A glass encoder disc has to be carried on the end of a motor shaft that turns at up to 5000 rpm. Heights are from the rear face of the shaft's bearing.

- Shaft stub: 8 g5, ends at 9 mm, M3 thread in its end, 8.2 mm deep. A slot in its side, with its floor 2.6 mm from the axis, takes a 2.5 × 6 mm pin at 7.3 mm, which sets the angle to the magnet poles.
- Bearing inner ring: 17.1 mm outside. It may be clamped.
- Disc: bore 13 mm, 1 mm thick, underside at 16.2 mm. Its lines are centred on the running shaft within 0.005 mm, then glued.
- Fixed parts: an 18 mm bore up to 7 mm; a circuit board at 18.5 mm with an 8 mm hole.
- Inertia as low as practical.
- 30,000 pieces a year.

The disc's face must run true to the shaft, so the hub is turned from 6061 bar and its seat is finished on the clamped body. Aluminium keeps the inertia low.

An 8 H6 bore, 10 mm deep, fits the stub. It is 1 mm deeper than the stub is long, so the central M3 screw pulls the hub against the bearing's inner ring and not onto the shaft's end. The 16 mm body stays within that ring and clears the fixed bore by 1 mm.

A reamed hole of 2.49 mm through one wall holds the pin that enters the shaft's slot. The pin is pressed in until its inner end is 2.7 mm from the axis, 0.1 mm short of the slot's floor. Its outer end then stands 0.7 mm out of the body and clears the fixed bore by 0.3 mm.

At 16.2 mm a 20 mm flange supports the disc. The spigot above it is 12.8 mm, which leaves 0.1 mm all round to centre the lines before the glue sets. The hub ends at 18 mm, 0.5 mm under the board; the screw's head stands in the board's hole.

The model, in CadQuery:

```python
"""Encoder hub. Z is the shaft's axis; the bearing's rear face, from which heights are given, lies at z = 92."""

import cadquery as cq

M3_CLEAR = 3.4
LEAD_IN = 0.5
DOWEL_D = 2.5
DOWEL_GRIP = 0.01
REAR_FLOOR = 92
STUB_D = 8
HUB_PIN_AT = 99.3
DISC_BORE = 13
DISC_T = 1
DISC_GAP = 0.4
HUB_D, HUB_FLANGE_D, HUB_FLANGE_T, HUB_TO, HUB_BORE_TO = 16, 20, 1.5, 110, 102
DISC_PLAY = 0.2  # room to centre the lines on the running shaft
BOARD_AT = 110.5
DETECTOR = (5, 5, 0.9)
DISC_AT = BOARD_AT - DETECTOR[2] - DISC_GAP - DISC_T

HUB_SPIGOT_R = (DISC_BORE - DISC_PLAY) / 2
HUB_BORE = [(STUB_D / 2 + LEAD_IN, REAR_FLOOR), (STUB_D / 2, REAR_FLOOR + LEAD_IN), (STUB_D / 2, HUB_BORE_TO), (M3_CLEAR / 2, HUB_BORE_TO)]
HUB_BODY = [(HUB_D / 2 - 0.3, REAR_FLOOR), (HUB_D / 2, REAR_FLOOR + 0.3), (HUB_D / 2, DISC_AT - HUB_FLANGE_T), (HUB_FLANGE_D / 2, DISC_AT - HUB_FLANGE_T), (HUB_FLANGE_D / 2, DISC_AT)]
HUB_SEAT = [(HUB_SPIGOT_R - LEAD_IN, HUB_TO), (HUB_SPIGOT_R, HUB_TO - LEAD_IN), (HUB_SPIGOT_R, DISC_AT)]

hub = (
    cq.Workplane("XZ")
    .polyline([*HUB_BORE[::-1], *HUB_BODY, *HUB_SEAT[::-1], (M3_CLEAR / 2, HUB_TO)])
    .close()
    .revolve(360, (0, 0, 0), (0, 1, 0))
)
pin_hole = (
    cq.Workplane("YZ")
    .center(0, HUB_PIN_AT)
    .circle((DOWEL_D - DOWEL_GRIP) / 2)
    .extrude(HUB_D)
)

result = hub.cut(pin_hole)
```
